- Slides on a nozzle's barrel to turn fog into a straight jet. Forward it catches the spray; drawn back it lets it pass.
- Datum: the barrel's front rim, z forward, sleeve at mid stroke. Stroke: 13 mm back, 12 forward.
- Barrel: 103.8 mm outside, with a 3 mm O-ring at z -61, which stands 105.2 mm across before it is squeezed.
- Spray leaves an 88 mm rim at z 2, about 62° off the axis.
- Sliding strips, 6 x 1.5 mm, are available.
- An actuator rod runs alongside, 104 mm from the axis, and is bolted on by M8 at z -23 over a 24 mm spacer whose inner end is 77 mm out. Force: 1,500 N.
- A quarter turn round, a pressed-in lug, 10 x 24 mm with round ends, centred at z -95, runs in the barrel's keyway.
- The actuator's foot ends at z -139; its body, at least 85 mm out, ends at z -95.
- Gritty water. 120 a year.

The rod pulls off centre, so the sleeve wants to tilt. Two strips 92 mm apart carry 1,500 × 104 / 92 = 1,700 N each. Closer strips would carry more and rub more.

The bore is 104.3 mm, so the strips, not the bore, bear on the barrel. Over the whole stroke the O-ring meets plain bore. Round the lug's slot the bore is relieved to 105.5 mm, with a ramp, so the ring passes the slot uncut at assembly.

In front the bore opens to 124 mm and flares to 151 mm at the lip. Forward, the spray strikes the straight wall. Drawn back, it passes the lip 73 mm out, inside the flare's 75.5 mm.

The sleeve is 150 mm long. Its skirt is 118 mm, to stay light; the front grows to 158 mm, which gives the M8 thread 14 mm of depth behind its spot face and stays inside the actuator's 85 mm. An M5 hole lies ahead of the lug.

It is turned from 6061-T6 hollow bar and hard anodised against grit.

The model, in OpenSCAD:

```openscad
// Pattern sleeve at mid stroke. z runs forward, with the barrel's front rim at z = 535; the actuator's rod is on the +x side, the lug on the +y side.

$fn = 192;

eps = 0.01;

PITCH = [[5, 0.8], [8, 1.25]];  // ISO metric coarse
CORE = [[5, 4.2], [8, 6.8]];
BARREL_D = 104;
SLEEVE_U = [416, 566];
BANDS_U = [423, 515];
BAND_W = 6;
BAND_T = 1.5;
SLEEVE_BORE = BARREL_D + 0.3;
SLEEVE_PIN_U = 512;
SLEEVE_FLAT = 77;
SKIRT_D = 118;
GUIDE_U = 440;
GUIDE_TONGUE = [10, 24];
BARREL_R = BARREL_D / 2 - 0.1;
SPACER_D = 24;

start = SLEEVE_U[0];
end = SLEEVE_U[1];
edge = 1.5;  // chamfer on the square edges

// A hole down from the origin.
module bore(d, depth) {
    translate([0, 0, -depth])
        cylinder(d = d, h = depth + eps);
}

// Blind threads; the core hole runs three pitches deeper.
module tapped(d, depth) {
    bore(d, depth);
    bore(lookup(d, CORE), depth + 3 * lookup(d, PITCH));
}

// Half the section of the sleeve, as (radius, z).
module half_section() {
    skirt = SKIRT_D / 2;
    inner = SLEEVE_BORE / 2;
    relief = (SLEEVE_BORE + 1.2) / 2;
    past = GUIDE_U + GUIDE_TONGUE[1] / 2 + 1;

    difference() {
        polygon([
            // outside
            [skirt - edge, start], [skirt, start + edge],
            [skirt, end - 100],
            [76, end - 92],
            [76, end - 64],
            [79 - edge, end - 64], [79, end - 64 + edge],
            [79, end - edge], [79 - edge, end],
            // inside
            [75.5, end],
            [62, end - 14],
            [62, end - 44],
            [inner + edge, end - 44], [inner, end - 44 - edge],
            [inner, start + edge], [inner + edge, start]
        ]);

        for (u = BANDS_U)
            translate([0, u - BAND_W / 2])
                square([BARREL_R + BAND_T + 0.05, BAND_W]);

        // the O-ring passes the lug's slot untouched, and a ramp leads it on
        polygon([
            [0, BANDS_U[0]], [relief, BANDS_U[0]],
            [relief, past], [inner, past + 3], [0, past + 3]
        ]);
    }
}

module guide_slot() {
    translate([0, 0, GUIDE_U])
        rotate([-90, 0, 0])
            linear_extrude(SKIRT_D)
                hull()
                    for (s = [-1, 1])
                        translate([0, s * (GUIDE_TONGUE[1] - GUIDE_TONGUE[0]) / 2])
                            circle(d = GUIDE_TONGUE[0]);
}

module sleeve() {
    difference() {
        rotate_extrude()
            half_section();

        translate([0, 79, SLEEVE_PIN_U])
            rotate([-90, 0, 0])
                tapped(5, 10);

        guide_slot();

        translate([79, 0, SLEEVE_PIN_U])
            rotate([0, 90, 0]) {
                bore(SPACER_D + 2, 79 - SLEEVE_FLAT);
                translate([0, 0, SLEEVE_FLAT - 79])
                    tapped(8, 14);
            }
    }
}

sleeve();
```
